- Keeps a 20.8 kg battery from sliding about in the bay of an off-road robot. Something else holds it down.
- Datum: centre of the battery's footprint on the bay floor.
- Battery: 175 mm lengthwise by 278 mm across, corners rounded to 6 mm.
- Floor: flat titanium grade 2 sheet, 3 mm thick, part of a welded hull.
- Bulkhead 96 mm from the datum at one end; side walls 160 mm to each side.
- To come out, the battery rises 8 mm, then shifts 10 mm away from that bulkhead before it can go up. Nothing may stand in its way.
- Load: 3 g sideways over kerbs, about 610 N. Wet and muddy at times.
- 80 a year.

The battery only has to be fenced in at its foot, so the tray is a flat frame, laser-cut in one piece. Titanium grade 2 matches the floor and can be welded straight to it.

The opening is 176 × 279 mm, which leaves 0.5 mm on each side of the battery. Its corners have a radius of 3 mm, tighter than the battery's 6 mm, so they don't touch.

The frame is 5 mm high. The battery can rise only 8 mm before it shifts, and this lets it pass over with 3 mm to spare. At 610 N sideways a short edge carries 610 / (176 × 5) = 0.7 MPa, so strength doesn't set the width. The rails are 6 mm wide along the long sides and 8 mm at the ends. That puts the outer edge 94 mm from the centre, 2 mm short of the bulkhead.

The model, in OpenSCAD:

```openscad
// Battery tray.

$fn = 96;
eps = 0.01;

BATTERY = [175, 278, 190];

x = BATTERY[0] / 2 + 0.5;
y = BATTERY[1] / 2 + 0.5;

module panel(x0, x1, y0, y1, r) {
    offset(r = r)
        offset(delta = -r)
            translate([x0, y0])
                square([x1 - x0, y1 - y0]);
}

difference() {
    linear_extrude(5)
        panel(-x - 6, x + 6, -y - 8, y + 8, 8);
    translate([0, 0, -eps])
        linear_extrude(5 + 2 * eps)
            panel(-x, x, -y, y, 3);
}
```
